Close the top of a 120 g four-rotor toy aircraft, 100,000 a year. From its middle at floor level, nose at -y, the lower half meets this one at z = 44 mm. Screws of 1.4 mm come up through bosses that end at z = 44 at (±59.7, -58.3) and (±61.4, 57.9), at 46.5 at (±34.6, -34.6) and (±34.2, 37.8), and at 47.5 at (±18.6, 43). At each rotor axis, (±77, ±77), an 18.4 mm gear turns up to z = 49, its motor shaft reaches 50.6 at 10.35 mm inboard, and a 4.6 mm stem rises to a propeller hub at 55; the 135 mm propeller's blades sweep over the arms and the tail and must clear them. A guard collar of 23.5 mm bore sits at z = 45, and its 1.4 mm screw passes down through this part 13.9 mm outboard of the axis. The gear carrier's toes, 11.6 mm either side of the axis, must be held down at 43.9. Lenses of 19 x 7 mm light the arms, and one 29 mm long the middle. Electronics reach z = 52; motors need cooling air, and each rotor lifts 0.48 N.

The rotor loads are small, so I choose a 1 mm ABS wall, injection moulded, and let shape give the stiffness: roofed arms run into a raised canopy. The canopy is up to 1.45 mm thick ahead of its window, to lead the melt to the front arms. The mould is fed inside that window; the feed is routed out and the lens covers the edge.

A round drum covers each gear, with about 1.3 mm round the teeth, and a small bulge covers the motor shaft. The drum's outside centres the guard's collar, and the flat rim at its foot holds down the carrier's toes. The stem passes a 6.4 mm hole with 0.9 mm round it. Two arc slots and four edge notches let warm air out.

The ten screw bosses have 1.1 mm pilot holes, cored to 0.8 mm under the skin so that little plastic is left there to sink. Their ends reach 1 mm into the lower bosses and line up the halves before any screw is driven.

CAD program (build123d, mm):

```python
"""Upper shell."""

import math
from functools import cache
from build123d import *

ROTOR = 77  # rotor axes from the middle, in x and in y
CORNERS = [(1, -1), (-1, -1), (-1, 1), (1, 1)]  # rotors 1 to 4; 1 and 3 turn clockwise
SPLIT = 44  # seam between the shells
WALL = 1.0
DRAFT = 1  # degrees, the default of post and pad; each call below gives its own
RIM_LEAN = 0.035  # 2 degrees on the rims at the seam
RIM_TOP, RIM_BOTTOM = 45.2, 41.7
LEAD_IN = 0.3  # chamfer on the ends of the bosses
PILOT = 1.1
CLEAR = 1.6
BOSS = 3.2
NEST = 1  # the upper bosses nest this deep in the lower ones
BOSS_FLOOR = 0.8  # they are cored to this far under the skin
BOSS_RISE = (0, 2.5, 3.5)  # where the shell is high, the lower boss rises above the seam, so that all upper ones are short: arm's end, arm's root, tail
ARM_TOP, ARM_RISE = 47.5, 0.075  # the flat top over the rotor axis, and its slope toward the body
ARM = {
    -1: [(-6, 0, -9.2, -3, 5.4, 9.5, 41), (-23, 0, -8.7, -3.5, 5.3, 10, 40.8), (-41, 0, -8.1, -3.9, 5.2, 10.4, 39.6),
         (-59, 0, -7.5, -4.1, 5.2, 10.8, 38.6), (-77, 0, -6.9, -4.2, 5.8, 11.2, 38.2), (-95, 0, -6.2, -4.2, 6.8, 11.5, 38.1)],
    1: [(-6, 0, -11.8, -7.8, 0.2, 7.5, 41), (-20, 0, -11.7, -7.6, 0.6, 7.5, 40.9), (-35, 5, -10.5, -6.9, 1.8, 8, 39.9),
        (-49, 20, -8.4, -5, 4.8, 11, 38.9), (-63, 45, -6, -1.2, 10.8, 16.5, 38.2), (-76, 45, -6.8, 1.5, 22.7, 27.7, 37.9),
        (-89, 45, -6, 3, 35.5, 39, 37.9)],
}  # -1 front, 1 rear
ARM_SCREWS = {-1: [(-25.5, 1), (-60, 0)], 1: [(-24.5, -2.5), (-58, 2.5)]}
ARM_LENS_AT = {-1: (-44, 0.6, 0), 1: (-39.5, -2.1, -9)}  # u, v, turn
TAIL_SCREW = (18.6, 43, 53.1)  # x, y, height of the skin above it
POD_OUT, POD_HALF, POD_IN, POD_NECK = 16.3, 13, 21, 7.2
POD_TOP = 52
DRUM = 11.7
BULGE, STEM_HOLE = 3.6, 6.4
NECK = [(-2, 12.8, 11.6, 49.8), (-28, 5.4, 2, 47.2)]  # u, edge, ridge, height
NOTCH_ANGLES, NOTCH_W, NOTCH_R, NOTCH_Z = (30, 150, 210, 330), 3.8, 10, 48.8
ARC_SLOT_R, ARC_SLOT_W, ARC_SLOT_ANGLE = 8.5, 1.8, 36
GUARD_SCREW_U = 13.9
DECK = [(-32, 43.5, 32, 46.5, 18, 50), (-18, 38.8, 29, 47, 18.5, 52.2), (-4, 32.6, 26, 47.3, 17.8, 54), (10, 27.6, 24.3, 48, 17, 54.6),
        (24, 24.4, 22.6, 49, 16.8, 54.4), (38, 21.5, 20, 49, 16, 53)]  # edge, foot and top of the flank
SILL = [(-50, 10, 45.2), (-42, 14.8, 48.6), (-34, 18, 52.6), (-26, 19.2, 54.4), (-18, 19.6, 55.2), (-10, 19.2, 55.6), (-2, 18, 56),
        (6, 17.6, 56.2), (14, 17.6, 56.2), (22, 17.6, 56.2), (30, 17.6, 56)]  # half width, height
CANOPY = [(-50, 7.5, 4.5, 44.5), (-42, 11.5, 7.4, 50.4), (-34, 14.8, 9, 55), (-26, 16.2, 9.9, 58.2), (-18, 16.6, 10.2, 60.3),
          (-10, 16.4, 10.2, 61.5), (-2, 15.8, 10.2, 62), (6, 15.3, 10.2, 61.7), (14, 15.2, 10.3, 60.9), (22, 15.2, 10.6, 60.1),
          (30, 15.4, 11, 59.3), (38, 15.8, 11.6, 58.5), (46, 16.2, 12.2, 57.1), (54, 16.6, 12.6, 54.8), (62, 16.8, 12.8, 52)]  # shoulder, ridge, crown
CANOPY_SIDE, RIDGE_R = 4.6, 4.5  # height of the sloping side, radius of the ridge
FLOW_LEADER = {-2: 0.35, -10: 0.45, -18: 0.35}  # at these rows the canopy is thicker, to lead the melt from the window to the front arms
FIN = [(23, 9, 13.4, 55.4, 20, 51.8), (34, 11, 15.8, 54.9, 22.7, 51.2), (45, 13, 17.2, 54.2, 23, 50.9), (56, 14.6, 17.7, 53.7, 21.7, 50.6),
       (67, 15.7, 17.6, 53.2, 19.8, 50.4), (74, 16.6, 17.5, 52.8, 18.4, 50.4)]  # inner edge, crest x and z, outer edge, shoulder z
BLEND = [(37, 7, 10.6, 58, 14.6, 53.5), (43, 7.8, 12.1, 57.2, 16, 53), (49, 9.6, 13.6, 55.9, 17.4, 52.4), (55, 12.6, 15.2, 54.4, 18.6, 51.8),
         (61, 15.5, 17.3, 53.1, 19.9, 50.6)]  # the canopy's ridge runs out into each fin; rows as for the fin
NOSE_Y = -22
NOSE_R = 25
BROW_Y, BROW_R, BROW_Z, BROW_LEAN = -6, 40, 46.5, 42  # the canopy's front face
TAIL_Y, TAIL_LEAN, FIN_TIP = 56.5, 0.27, 72.5
CHEEK_AT, CHEEK_WAY = (27.7, -37.8), (0.35, -0.94)  # the facet between nose and arm
CHEEK_PEAK = (29, -34.4, 52)
GILL = [(28, -8.8), (29.6, -7.8), (34, -15.2), (33, -15.8)]  # vent behind each front arm
GILL_HOOD = [((0, -6.8, 46.5), (0, -1, 0.3)), ((29.5, -6, 48), (0.2, 0.22, 1)), ((31.4, -6.5, 46), (0.92, 0.38, 0.55))]  # its hood's front, top and side: point, normal
WINDOW = [(4.1, 6), (4.6, 17), (5.6, 27), (7.2, 35)]  # canopy window: half width, y
WINDOW_POINT, CREASE = [(6.4, 34.6), (7.2, 34.6), (8.1, 38.4), (7.8, 38.4)], 0.35  # the window's edges run on as two short creases
WINDOW_AT, WINDOW_SLOPE = (0, 22, 60.1), -0.1
LENS_L = 19
LENS_W = 7
LENS_PLAY = 0.12
BELLY_HALF = 15.7
MODULE = 0.3
PINION_TEETH = 9
GEAR_TEETH = 60
CENTRES = MODULE * (PINION_TEETH + GEAR_TEETH) / 2
BASE = (Align.CENTER, Align.CENTER, Align.MIN)
SIDES = (1, -1)


def arm_frame(end, side=1):
    """The frame of the front (-1) or rear (1) arm on that side."""
    return Location((side * ROTOR, end * ROTOR, 0), (0, 0, math.degrees(math.atan2(end, side))))


def on_arm(end, side, u, v, z=0, turn=0):
    """A place on an arm; the two sides mirror each other."""
    return arm_frame(end, side) * Location((u, side * v, z), (0, 0, side * turn))


def arm_top(u):
    return ARM_TOP - ARM_RISE * u


def lens_place(end, side):
    u, v, turn = ARM_LENS_AT[end]
    return on_arm(end, side, u, v, arm_top(u)) * Rot(0, math.degrees(math.atan(ARM_RISE)), 0) * Rot(0, 0, side * turn)


WINDOW_PLACE = Location(WINDOW_AT, (math.degrees(math.atan(WINDOW_SLOPE)), 0, 0))
SHELL_BOSSES = [(Pos(on_arm(e, s, u, v, SPLIT + rise).position), arm_top(u)) for s, e in CORNERS for (u, v), rise in zip(ARM_SCREWS[e], BOSS_RISE)]
SHELL_BOSSES += [(Pos(s * TAIL_SCREW[0], TAIL_SCREW[1], SPLIT + BOSS_RISE[2]), TAIL_SCREW[2]) for s in SIDES]
SHELL_SCREWS = [place for place, _ in SHELL_BOSSES]


def post(d, z0, z1, draft=DRAFT):
    """A round boss or core pin, d across at z1, that grows toward z0 by its draft."""
    height, plane = abs(z1 - z0), Plane((0, 0, z0), z_dir=(0, 0, z1 - z0))
    return Solid.make_cone(d / 2 + height * math.tan(math.radians(draft)), d / 2, height, plane) if draft else Solid.make_cylinder(d / 2, height, plane)


def pad(x0, x1, y0, y1, z0, z1, draft=DRAFT):
    """A rib or pocket of that plan at z1, that grows toward z0 by its draft."""
    grow = abs(z1 - z0) * math.tan(math.radians(draft))
    plans = [Wire.make_polygon([(x0 - g, y0 - g, z), (x1 + g, y0 - g, z), (x1 + g, y1 + g, z), (x0 - g, y1 + g, z)]) for z, g in ((z0, grow), (z1, 0))]
    return Solid.make_loft(plans, ruled=True)


def peg(d, z0, z1, size=LEAD_IN, draft=0):
    """A round pilot with a lead-in at its end, z1."""
    with BuildPart() as pilot:
        add(post(d, z0, z1, draft))
        chamfer(pilot.faces().sort_by(Axis.Z)[-1 if z1 > z0 else 0].edges(), size)
    return pilot.part


def both(solid):
    return [solid, solid.mirror(Plane.YZ)]


def lofted(planes, outlines, wall, radii=None):
    """A smooth body through polygons; with a wall, the room inside it. radii: corner number to radius."""
    corners = [[plane.from_local_coords(p) for p in outline] for plane, outline in zip(planes, outlines)]
    wires = []
    for k, (plane, ring) in enumerate(zip(planes, corners)):
        before, after, lines = corners[max(k - 1, 0)], corners[min(k + 1, len(corners) - 1)], []
        for i, (a, b) in enumerate(zip(ring, ring[1:] + ring[:1])):
            way, j = (b - a).normalized(), (i + 1) % len(ring)
            inward = plane.z_dir.cross(way)
            face = way.cross(after[i] + after[j] - before[i] - before[j]).normalized()
            lines.append((a + inward * (wall / abs(face.dot(inward))), way, inward))
        points = [p + way * ((q - p).dot(n) / way.dot(n)) for (p, way, _), (q, _, n) in zip(lines[-1:] + lines, lines)]
        edges, ends = [], []
        for i, p in enumerate(points):
            back, on = -lines[i - 1][1], lines[i][1]
            radius, half = (radii or {}).get(i, 0) - wall, math.radians(back.get_angle(on)) / 2
            run = max(radius, 0) / math.tan(half)
            ends.append((p + back * run, p + (back + on).normalized() * (radius / math.sin(half) - radius), p + on * run, run))
        for (a, middle, b, run), following in zip(ends, ends[1:] + ends[:1]):
            if run:
                edges.append(Edge.make_three_point_arc(a, middle, b))
            edges.append(Edge.make_line(b, following[0]))
        wires.append(Wire(edges))
    return Solid.make_loft(wires)


def trimmed(solid, wall, *faces):
    """What lies behind flat faces, each given by a point and its outward normal."""
    for point, normal in faces:
        solid = solid.split(Plane(point, z_dir=normal).offset(-wall), Keep.BOTTOM)
    return solid


def facetted(wall, *faces):
    return trimmed(Solid.make_box(140, 140, 50, Plane((-70, -70, 15))), wall, *faces)


def across(rows):
    return [Plane.XZ.offset(-row[0]) for row in rows]


def mirrored(points):
    return points + [(-x, z) for x, z in points[::-1]]


def rim(edge, side, z):
    """A point on the rim that passes the seam at edge; side says which way it leans going down."""
    return (edge - side * RIM_LEAN * (z - SPLIT), z)


def trough(low, high, floor):
    """Section of the lower shell: rims, chamfers and floor."""
    chamfer_w, top = 0.8 + 1.3 * (RIM_BOTTOM - floor), SPLIT + 4
    return [rim(low, 1, top), rim(low, 1, RIM_BOTTOM), (low + chamfer_w, floor), (high - chamfer_w, floor), rim(high, -1, RIM_BOTTOM), rim(high, -1, top)]


def arm_bodies(half, wall):
    """The four arms of the upper (1) or lower (-1) shell."""
    arms = []
    for end, rows in ARM.items():
        planes, outlines = [], []
        for u, turn, low, ridge_low, ridge_high, high, floor in rows:
            sin, cos, under = math.sin(math.radians(turn)), math.cos(math.radians(turn)), SPLIT - 4
            planes.append(Plane((u, 0, 0), x_dir=(sin, cos, 0), z_dir=(cos, -sin, 0)))
            ridges = [(v, arm_top(u + v * sin)) for v in (ridge_high, ridge_low)]
            roof = [rim(high, 1, under), rim(high, 1, RIM_TOP), *ridges, rim(low, -1, RIM_TOP), rim(low, -1, under)]
            outlines.append(roof if half > 0 else trough(low, high, floor))
        arm = lofted(planes, outlines, wall).moved(arm_frame(end))
        arms += both(trimmed(arm, wall, ((BELLY_HALF - 0.4, 0, SPLIT), (-1, 0, -RIM_LEAN))) if half < 0 < end else arm)  # only the lower shell's rear arms are cut back, to clear the battery's drawer
    return arms


def pod_plan(z, inset):
    with BuildSketch(Plane.XY.offset(z)) as plan:
        with BuildLine():
            half, neck = POD_HALF - inset, POD_NECK - inset
            EllipticalCenterArc((0, 0), POD_OUT - inset, half, start_angle=-90, arc_size=180)
            Polyline((0, half), (-2.5, half), (inset - POD_IN, neck), (inset - POD_IN, -neck), (-2.5, -half), (0, -half))
        make_face()
    return plan.sketch


def nose_limit(y, radius, z, lean, wall):
    """All that lies behind a cone of that radius at z, which leans back by lean degrees."""
    slope, radius = math.tan(math.radians(lean)), radius - wall / math.cos(math.radians(lean))
    cone = Solid.make_cone(radius + 14 * slope, radius - 20 * slope, 34, Plane((0, y, z - 14), x_dir=(0, 1, 0), z_dir=(0, 0, 1)))
    return cone.fuse(Solid.make_box(120, 120, 40, Plane((-60, y - 1, z - 16))))


def shell_half(bodies, half, wall):
    """The bodies as one, cut at the seam; a room reaches 1 past it."""
    seam = ((0, 0, SPLIT - half * bool(wall)), (0, 0, -half))
    with BuildPart() as whole:
        for body in bodies:
            add(trimmed(body, 0, seam))
    return whole.part


@cache
def upper_body(wall=0.0):
    """The upper shell's outside; with a wall, the room inside it."""
    deep = SPLIT - 10
    rows = [(x, ridge, z - FLOW_LEADER.get(y, 0) * wall / WALL) for y, x, ridge, z in CANOPY]
    canopy = lofted(across(CANOPY), [mirrored([(x + 0.8, deep), (x, z - CANOPY_SIDE), (ridge, z)]) for x, ridge, z in rows], wall, {1: 2, 2: RIDGE_R, 3: RIDGE_R, 4: 2})
    canopy = trimmed(canopy & nose_limit(BROW_Y, BROW_R, BROW_Z, BROW_LEAN, wall), wall, ((0, TAIL_Y, SPLIT), (0, 1, TAIL_LEAN)))
    sill = lofted(across(SILL), [mirrored([(x + 0.12 * (z - deep), deep), (x, z)]) for _, x, z in SILL], wall, {} if wall else {1: 0.8, 2: 0.8})
    sill = trimmed(sill, wall, ((0, SILL[-1][0] - 1, SILL[-1][2]), (0, 1, 0.03)))
    hood = canopy.fuse(sill) & nose_limit(NOSE_Y, NOSE_R, SPLIT, 10, wall)
    deck = lofted(across(DECK), [mirrored([rim(edge, 1, deep), rim(edge, 1, RIM_TOP), (x0, z0), (x1, z1)]) for _, edge, x0, z0, x1, z1 in DECK], wall)
    rows = FIN[:-1] if wall else FIN
    fin = lofted(across(rows), [[rim(b, 1, deep), rim(b, 1, shoulder), (x, z), rim(a, -1, z - 1.3), rim(a, -1, deep)] for _, a, x, z, b, shoulder in rows], wall,
                 {} if wall else {1: 1.5, 2: 0.5})
    fin = trimmed(fin, wall, ((0, rows[-1][0] + 0.5 if wall else FIN_TIP, SPLIT), (0, 1, 0.12)))
    blend = lofted(across(BLEND), [[rim(b, 1, deep), rim(b, 1, shoulder), (x, z), rim(a, -1, z - 0.4), rim(a, -1, deep)] for _, a, x, z, b, shoulder in BLEND], wall,
                   {} if wall else {2: 1.5})
    gill = trimmed(facetted(wall, *GILL_HOOD), 0, ((21, 0, 0), (-1, 0, 0)), ((0, 6, 0), (0, 1, 0)))
    cheek = facetted(wall, ((*CHEEK_AT, SPLIT), (*CHEEK_WAY, RIM_LEAN)), ((*CHEEK_AT, RIM_TOP), (*CHEEK_WAY, 0.4)), (CHEEK_PEAK, (-0.16, -0.27, 1)),
                     (CHEEK_PEAK, (ARM_RISE / 2**0.5, -ARM_RISE / 2**0.5, 1)))
    cheek = trimmed(cheek, 0, ((9, 0, 0), (-1, 0, 0)), ((0, 0, 0), (1, 1, 0)), ((31.5, 0, 0), (1, 0, 0)), ((0, NOSE_Y + 4, 0), (0, 1, 0)))
    with BuildPart() as pod:
        rows = [(NECK[0][0] - wall, *NECK[0][1:]), NECK[1]]
        add(lofted([Plane.YZ.offset(row[0]) for row in rows], [mirrored([rim(edge, 1, deep), rim(edge, 1, RIM_TOP), (ridge, z)]) for _, edge, ridge, z in rows], wall))
        add(post(2 * (DRUM - wall) - 0.4, deep, POD_TOP - wall, 1.5))
        with Locations((-CENTRES, 0)):
            add(post(2 * (BULGE - wall), deep, POD_TOP - wall, 1.5))
        if not wall:
            fillet(pod.faces().sort_by(Axis.Z)[-1].edges(), 0.5)
            loft([pod_plan(SPLIT, 0), pod_plan(SPLIT + WALL, 0.03)])
    pods = [pod.part.moved(arm_frame(e, s)) for s, e in CORNERS]
    return shell_half([hood, deck, *arm_bodies(1, wall), *both(fin), *both(blend), *both(gill), *both(cheek), *pods], 1, wall)


def window_plan(grow):
    """The canopy window about its own middle."""
    side = [(x + grow, y - WINDOW_AT[1] + grow * ((k == len(WINDOW) - 1) - (k == 0))) for k, (x, y) in enumerate(WINDOW)]
    with BuildSketch() as plan:
        with BuildLine():
            Spline(side)
            Line(side[-1], (-side[-1][0], side[-1][1]))
            Spline([(-x, y) for x, y in side[::-1]])
            Line((-side[0][0], side[0][1]), side[0])
        make_face()
        fillet(plan.vertices().group_by(Axis.Y)[0], 2.2 + grow)
    return plan.sketch


def stadium(length, width):
    with BuildSketch() as plan:
        SlotOverall(length, width)
    return plan.sketch


def pierced(place, plan, depth=1.6):
    """An opening of that plan, drawn along z through the wall at place."""
    return Solid.extrude(plan.face().moved(Pos(0, 0, -depth) * place), (0, 0, 2 * depth))


@cache
def pod_vents():
    """The openings in a pod's drum: the stem's hole, two arc slots and four notches."""
    with BuildPart() as vents:
        with BuildSketch(Plane.XY.offset(POD_TOP - 2)):
            Circle(STEM_HOLE / 2)
            for middle in (90, 270):
                SlotArc(Edge.make_circle(ARC_SLOT_R, start_angle=middle - ARC_SLOT_ANGLE / 2, end_angle=middle + ARC_SLOT_ANGLE / 2), ARC_SLOT_W)
        extrude(amount=3)
        for angle in NOTCH_ANGLES:
            with Locations(Rot(0, 0, angle)):
                add(pad(NOTCH_R, DRUM + 0.3, -NOTCH_W / 2, NOTCH_W / 2, POD_TOP + 1, NOTCH_Z, 3))
    return vents.part


@cache
def gills():
    with BuildPart() as gill:
        with BuildSketch(Plane.XY.offset(SPLIT + 0.3)):
            Polygon(*GILL[::-1], align=None)
        extrude(amount=7, taper=-3)
    return both(gill.part)


@cache
def make_upper_shell():
    with BuildPart() as room:
        add(upper_body(WALL))
        with Locations(*SHELL_SCREWS):
            add(post(BOSS, 20, 0, 0.5), mode=Mode.SUBTRACT)  # bosses
    with BuildPart() as creases:
        with BuildSketch(WINDOW_PLACE * Pos(0, 0, -CREASE)):
            Polygon(*[(x, y - WINDOW_AT[1]) for x, y in WINDOW_POINT], align=None)
        extrude(amount=1)
    with BuildPart() as shell:
        add(upper_body())
        add(room.part, mode=Mode.SUBTRACT)
        with Locations(*SHELL_SCREWS):
            add(peg(BOSS - 0.1, 0.5, -NEST, draft=2))  # pilots
        add([post(PILOT, -NEST - 1, skin - BOSS_FLOOR - place.position.Z, 0).moved(place) for place, skin in SHELL_BOSSES], mode=Mode.SUBTRACT)
        with Locations(*[arm_frame(e, s) for s, e in CORNERS]):
            add(pod_vents(), mode=Mode.SUBTRACT)
            with Locations((GUARD_SCREW_U, 0, SPLIT - 1)):
                Cylinder(CLEAR / 2, 3, align=BASE, mode=Mode.SUBTRACT)
        add([pierced(lens_place(e, s), stadium(LENS_L + 2 * LENS_PLAY, LENS_W + 2 * LENS_PLAY)) for s, e in CORNERS], mode=Mode.SUBTRACT)
        add(pierced(WINDOW_PLACE, window_plan(LENS_PLAY)), mode=Mode.SUBTRACT)
        add([*gills(), *both(creases.part)], mode=Mode.SUBTRACT)
    return shell.part


result = make_upper_shell()
```
